A wheel's axle housing is screwed to a hull wall of 1.5 mm steel sheet, which is too soft for it alone. This piece reinforces the wall from inside. Measure from the axle's centre, along the robot toward the near end wall, and up.
- The hull floor's top lies at -40.5, the end wall's inner face at +60.8. A 45° bevel, 36 mm on the outside of the 1.5 mm sheet, joins them. Tie the wall to all three.
- A shelf's underside lies at +32 over some axles, and its leg stands at -52.7.
- The housing has a 50 mm spigot and four M6 screws on the diagonals of a 64 mm circle. Their closed weld nuts, 12 mm across with 7.3 mm pilots, sit on this piece.
- Worst load: a chain pulls 1,600 N, 55 mm inboard of the wall.
- Both hands are needed, 600 in all a year. The hull is welded, then powder-coated.

The chain's pull puts 1,600 × 0.055 = 88 N m on the wall round the spigot. A plate of 3 mm S235 is eight times as stiff in bending as the 1.5 mm sheet, since stiffness goes with thickness cubed, and it welds readily to it.

It is a flat laser blank with no bends, so one part turned over serves both hands; the nuts go on whichever face ends up inboard. Its lower and outer edges follow floor, bevel and end wall with 0.2 mm of gap, so short welds there carry the load into all three as well as into the side wall.

The top edge stops at 32 mm, right under the shelf, and the back edge at 49 mm, clear of the shelf's leg. The free upper corner is rounded by 25 mm. The spigot hole is 50.3 mm, and four 7.5 mm holes take the nuts' pilots.

CAD program (CadQuery, mm):

```python
"""Axle doubler. Ties the side wall to floor and end wall round an axle, and carries the housing's nuts"""

from math import cos, radians, sin, sqrt
import cadquery as cq

weld_nut_hole = {5: 7, 6: 7.5}
tyre_r = 126
chain_pitch = 9.525  # ISO 606 06B
wheelbase = 35 * chain_pitch
axle_y, axle_z = wheelbase / 2, tyre_r
hull_l = 458
hull_t = 1.5
floor_z, bevel = 84, 36
seam_gap = 0.2
doubler_t, doubler_back, doubler_up, doubler_corner = 3, 49, 32, 25
spigot_hole = 50.3
housing_pcd = 64


def ring_of(pcd):
    """Four places on a circle, on its diagonals."""
    return [(pcd / 2 * cos(radians(a)), pcd / 2 * sin(radians(a))) for a in range(45, 360, 90)]


low = floor_z + hull_t + seam_gap - axle_z
out = hull_l / 2 - hull_t - seam_gap - axle_y
cut = bevel - (hull_t + seam_gap) * (2 - sqrt(2))
doubler = (
    cq.Workplane("XY")
    .polyline([(-doubler_back, low), (out - cut, low), (out, low + cut), (out, doubler_up), (-doubler_back, doubler_up)])
    .close()
    .extrude(doubler_t)
    .edges("|Z and <X and >Y")
    .fillet(doubler_corner)
    .faces(">Z")
    .workplane(origin=(0, 0, 0))
    .hole(spigot_hole)
    .pushPoints(ring_of(housing_pcd))
    .hole(weld_nut_hole[6])
)

result = doubler
```
